- Holds both drive motors of a crawler and keeps their bevel pinions in mesh.
- Datum: the cross shafts' axis and the hull's middle plane.
- Motor axes: 22.5 mm left and right, level with the cross shafts, pointing back at them. Motors: 42 mm diameter, 25 mm boss, four M4 threads on a 35 mm circle.
- Pinions: teeth mesh about 21 mm ahead of the datum. The 15 mm hub runs in a 15 x 28 x 7 ball bearing. A 3 mm cross pin, 36.5 mm ahead, joins hub and shaft; it is driven in after the motor is fitted and lies 6.5 mm from the motor's face.
- Hull: 106 mm wide inside, with downward-facing ledges 25.4 mm above the axes, from 39 mm outwards and 26 to 46 mm ahead.
- Cables need 10 mm above the belly, which is 34.6 mm below the axes.
- Load: 700 N at each mesh. Dry, greased. 100 a year.

Bevel gears need their pinions held close to the teeth. The bulkhead is a 16 mm block of 6061, from 27 to 43 mm ahead of the cross shafts. Its rear face takes the pinion bearings, 9 mm from the mesh, and its front face the motors. Bearing seats and boss holes are bored in one milling set-up, so hub and motor shaft line up.

Two 6 mm feet reach out under the ledges, each with an M5 screw. Two 4 mm dowels fix the position: the left in a round hole, the right in a slot 1 mm longer than wide, which takes up any error in their spacing.

The cross pins would be out of reach once the motors are on, so 4 mm holes lead to them from above and below. The lower edge stops 13 mm above the belly for the cables.

CAD program (OpenSCAD, mm):

```openscad
/* Motor bulkhead. Right is +x, forward +y, up +z. The origin lies on the ground, GEAR_Z (67.6 mm) below the cross shafts' axis, in the hull's middle plane. */

$fn = 96;
eps = 0.01;

SIDES = [-1, 1];  // left, right
EDGE = 0.4;  // lead-in of shafts, seats and pin holes
NIP = 0.02;  // off a seat that grips a bearing's outer ring or a dowel pin
DOWEL_FLOAT = 1;  // the slot for the second dowel of a pair is so much longer than wide
CLEARANCE_M4 = 4.5;
CLEARANCE_M5 = 5.5;
TYRE_D = 180;
WHEELBASE = 320;
AXLE_Z = TYRE_D / 2;
TUB_HALF = 53;
MODULE = 1.5;
AXLE_TEETH = 30;
IDLER_TEETH = 40;
IDLER_Y = [MODULE * (AXLE_TEETH + IDLER_TEETH) / 2, MODULE * (AXLE_TEETH + 3 * IDLER_TEETH) / 2];
GEAR_Z = AXLE_Z - sqrt(pow(IDLER_Y[0], 2) - pow(WHEELBASE / 2 - IDLER_Y[1], 2));
MOTOR_BOSS = 25;
MOTOR_CIRCLE = 35;
MOTOR_ANGLES = [45, 135, 225, 315];
MOTOR_X = 22.5;
BULKHEAD_Y = [27, 43];
BULKHEAD_Z = [46, 93];
BULKHEAD_HALF = 40;
BULKHEAD_FOOT = 6;
BEARING_OUTSIDE = 28;  // 6902
BEARING_WIDTH = 7;
SPRING_PIN_Y = 36.5;
BULKHEAD_SCREW = [47.5, 32];
BULKHEAD_DOWEL = [47.5, 39.5];
DOWEL_D = 4;
BULKHEAD_T = BULKHEAD_Y[1] - BULKHEAD_Y[0];

low = BULKHEAD_Z[0];
top = BULKHEAD_Z[1];
half = TUB_HALF - 1;

function arc(centre, r, from, to, steps = 24) =
    [for (i = [0:steps]) let (a = from + (to - from) * i / steps) centre + r * [cos(a), sin(a)]];

// A closed outline from its right half.
function both(points) =
    concat(points, [for (i = [len(points) - 1:-1:0]) [-points[i][0], points[i][1]]]);

module up(z) translate([0, 0, z]) children();

// Looks down; its y is the piece's y and its x the piece's -x.
module down(z) translate([0, 0, z]) rotate([0, 180, 0]) children();

module astern(y) translate([0, y, 0]) rotate([90, 0, 0]) children();

// Holes start at z = 0 and go down.
module drilled(d, depth, through = true) {
    floor_z = -depth - (through ? eps : 0);
    translate([0, 0, floor_z]) cylinder(d = d, h = eps - floor_z);
}

module lead_in(d)
    translate([0, 0, -EDGE])
        cylinder(r1 = d / 2, r2 = d / 2 + EDGE + eps, h = EDGE + eps);

module bored(d, depth, through = false) {
    drilled(d, depth, through);
    lead_in(d);
}

// Dowel slots, along x.
module slotted(d, depth) {
    hull() for (s = SIDES) translate([s * DOWEL_FLOAT / 2, 0, 0]) drilled(d, depth);
    hull() for (s = SIDES) translate([s * DOWEL_FLOAT / 2, 0, 0]) lead_in(d);
}

module wall()
    polygon(both(concat(
        arc([BULKHEAD_HALF - 6, low + 6], 6, -90, 0),
        arc([BULKHEAD_HALF + 3, top - BULKHEAD_FOOT - 3], 3, 180, 90),
        [[half, top - BULKHEAD_FOOT], [half, top]])));

module bulkhead_holes() {
    for (s = SIDES) {
        // pinion bearings
        astern(BULKHEAD_Y[0]) translate([s * MOTOR_X, GEAR_Z, 0])
            bored(BEARING_OUTSIDE - NIP, BEARING_WIDTH);

        // bosses
        astern(BULKHEAD_Y[0] + BEARING_WIDTH) translate([s * MOTOR_X, GEAR_Z, 0])
            bored(MOTOR_BOSS, BULKHEAD_T - BEARING_WIDTH, true);

        // motors
        astern(BULKHEAD_Y[0]) translate([s * MOTOR_X, GEAR_Z, 0])
            for (a = MOTOR_ANGLES)
                rotate(a) translate([MOTOR_CIRCLE / 2, 0, 0]) drilled(CLEARANCE_M4, BULKHEAD_T);

        // feet
        down(top - BULKHEAD_FOOT) translate([s * BULKHEAD_SCREW[0], BULKHEAD_SCREW[1], 0])
            drilled(CLEARANCE_M5, BULKHEAD_FOOT);

        // pin ways below
        down(low) translate([s * MOTOR_X, SPRING_PIN_Y, 0])
            drilled(4, GEAR_Z - low - MOTOR_BOSS / 2 + 1, false);

        // pin ways above
        up(top) translate([s * MOTOR_X, SPRING_PIN_Y, 0])
            drilled(4, top - GEAR_Z - MOTOR_BOSS / 2 + 1, false);
    }

    // left dowel; seen from below, the sides change places
    down(top - BULKHEAD_FOOT) translate(BULKHEAD_DOWEL) bored(DOWEL_D, BULKHEAD_FOOT, true);

    // right dowel
    up(top) translate(BULKHEAD_DOWEL) slotted(DOWEL_D, BULKHEAD_FOOT);
}

difference() {
    astern(BULKHEAD_Y[1]) linear_extrude(height = BULKHEAD_T) wall();
    bulkhead_holes();
}
```
